At the end of a small robot's wrist, one piece must join the wrist body, the last motor and its reducer on a common axis, and keep the reducer's grease in. The wrist has a flat front with a 58 mm bore, an O-ring in a 62.5 mm rebate round its mouth, and four M4 threads at ±30 mm; the motor, 53 mm over its corners, has a 30 mm pilot, four M3 on 46 mm and a 25 mm shaft with its own oil seal, keyed from 6 to 22 mm; the reducer is 70 mm across, with a 40 mm bore in its open back, eight M3 on 64 mm, and a hub that begins 4.3 mm inside that back. Peak torque is 18 N m, a 76 mm tool flange turns just in front and is zeroed by a gauge whose key enters a 2 mm slot in its rim and another in this piece, dust and splashes reach the outside, and 600 a year are wanted.

Three pilots must share one axis, so the piece is turned, in 6061-T6. A 58 mm ring enters the wrist, a 30 mm bore takes the motor and a 40 mm spigot enters the reducer.

The motor seats inside the ring, 2 mm behind the wrist's front, and the reducer 10 mm in front of the wrist. That 12 mm puts the hub 16.3 mm from the motor's face, where it still covers 5.7 mm of the key.

A 4 mm foot, milled to eight sides and 77 mm across, takes the M4 screws. Their 7 mm heads begin 38.9 mm from the axis and so just clear the 76 mm round body, which matches the flange.

The M3 threads for motor and reducer are blind. One O-ring groove runs round the spigot and another lies under the motor's flange; they close the two ways out for grease past this piece. The foot's flat back squeezes the wrist's O-ring, which keeps splashes out. At 18 N m each reducer screw sees only 18/(8 × 0.032) = 70 N.

The part in CadQuery (millimetres):

```python
"""Output housing."""

import math
import cadquery as cq

LEAD_IN = 0.5
SLIP = 0.04                 # off the diameter of a pilot
FACE_GROOVE = 1.2
PITCH = {3: 0.5, 4: 0.7, 5: 0.8, 8: 1.25}
CLEAR = {3: 3.4, 4: 4.5, 5: 5.5, 8: 9}
WRIST_R = 38.5
WRIST_HALF = 37
WRIST_CHAMFER = 8
WRIST_SCREWS = [(x, y) for x in (-30, 30) for y in (-30, 30)]
OUTPUT_D, OUTPUT_FOOT, OUTPUT_T = 76, 4, 10
SIZE_14 = {"circle": 64, "count": 8, "spigot": 40}
SPIGOT_L = 3.6
MOTOR_50 = {"corner_d": 53, "pilot": 30, "circle": 46}
O_GROOVE = (1.6, 0.8)
O_GROOVE_AT = 0.9
J6_PILOT = (58, 6)
J6_MOTOR_SEAT = 2


def spun(profile):
    """A solid about Z from (diameter, z) corners."""
    return cq.Workplane("XZ").polyline([(d / 2, z) for d, z in profile]).close().revolve(360, (0, 0), (0, 1))


GROOVE_W = 2
POINT = 0.5 / math.tan(math.radians(59))        # a drill's point, in diameters


def tap(d, depth):
    """The cutter for a tapped hole, down from the origin."""
    core, deep = d - PITCH[d], depth + 2 * PITCH[d]
    return spun([(0, -deep - POINT * core), (core, -deep), (core, -depth), (d, -depth), (d, 1), (0, 1)]).val()


def led_in(d, z, inward, way, size=LEAD_IN):
    """A chamfered corner: from the face at z to the diameter d, which runs on along way."""
    return [(d - 2 * size * inward, z), (d, z + way * size)]


def spigot(gear, motor, z):
    """The end of a motor adapter that goes into a reducer, with its O-ring groove, and the bore for the motor's pilot."""
    d, root, a = gear["spigot"] - SLIP, gear["spigot"] - 2 * O_GROOVE[1], z + O_GROOVE_AT
    return [(d, z), (d, a), (root, a), (root, a + O_GROOVE[0]), (d, a + O_GROOVE[0]), *led_in(d, z + SPIGOT_L, 1, -1, 0.3)[::-1], (motor["pilot"], z + SPIGOT_L)]


def motor_seal(motor):
    """The bore of the O-ring under a motor's flange."""
    return motor["pilot"] + 3


OUTPUT_BLANK, MOTOR_ROOM = 104, MOTOR_50["corner_d"] + 1
OUTPUT_PROFILE = [*led_in(MOTOR_50["pilot"], -J6_MOTOR_SEAT, -1, 1)[::-1], (MOTOR_ROOM, -J6_MOTOR_SEAT), (MOTOR_ROOM, -J6_PILOT[1]),
                  *led_in(J6_PILOT[0] - SLIP, -J6_PILOT[1], 1, 1), (J6_PILOT[0] - SLIP, 0), (OUTPUT_BLANK, 0),
                  (OUTPUT_BLANK, OUTPUT_FOOT), (OUTPUT_D, OUTPUT_FOOT), (OUTPUT_D, OUTPUT_T), *spigot(SIZE_14, MOTOR_50, OUTPUT_T)]

# Square foot with cut corners
wrist = (
    cq.Workplane("XY")
    .box(2 * WRIST_R, 2 * WRIST_R, 4 * OUTPUT_T)
    .edges("|Z")
    .chamfer(WRIST_R - (WRIST_HALF - WRIST_CHAMFER))
)
body = spun(OUTPUT_PROFILE).intersect(wrist)

# Corner screws
corner_screws = cq.Workplane("XY").pushPoints(WRIST_SCREWS).circle(CLEAR[4] / 2).extrude(OUTPUT_FOOT + 1)

# Motor screws
motor_tap = tap(3, 8)
motor_screws = (
    cq.Workplane(cq.Plane(origin=(0, 0, -J6_MOTOR_SEAT), xDir=(1, 0, 0), normal=(0, 0, -1)))
    .polarArray(MOTOR_50["circle"] / 2, 45, 360, 4)
    .eachpoint(lambda loc: motor_tap.moved(loc), True)
)

# O-ring groove
seal = motor_seal(MOTOR_50)
groove = (
    cq.Workplane("XY", origin=(0, 0, -J6_MOTOR_SEAT))
    .circle(seal / 2 + GROOVE_W)
    .circle(seal / 2)
    .extrude(FACE_GROOVE)
)

# Reducer screws
reducer_tap = tap(3, 7)
reducer_screws = (
    cq.Workplane("XY", origin=(0, 0, OUTPUT_T))
    .polarArray(SIZE_14["circle"] / 2, 180 / SIZE_14["count"], 360, SIZE_14["count"])
    .eachpoint(lambda loc: reducer_tap.moved(loc), True)
)

# J6 zero mark: a slot for a zero gauge
zero_mark = (
    cq.Workplane("YZ", origin=(OUTPUT_D / 2 - 1, 0, OUTPUT_T))
    .center(0, -1)
    .slot2D(6, 2, 90)
    .extrude(5)
)

result = (
    body.cut(groove)
    .cut(corner_screws)
    .cut(motor_screws)
    .cut(reducer_screws)
    .cut(zero_mark)
)
```
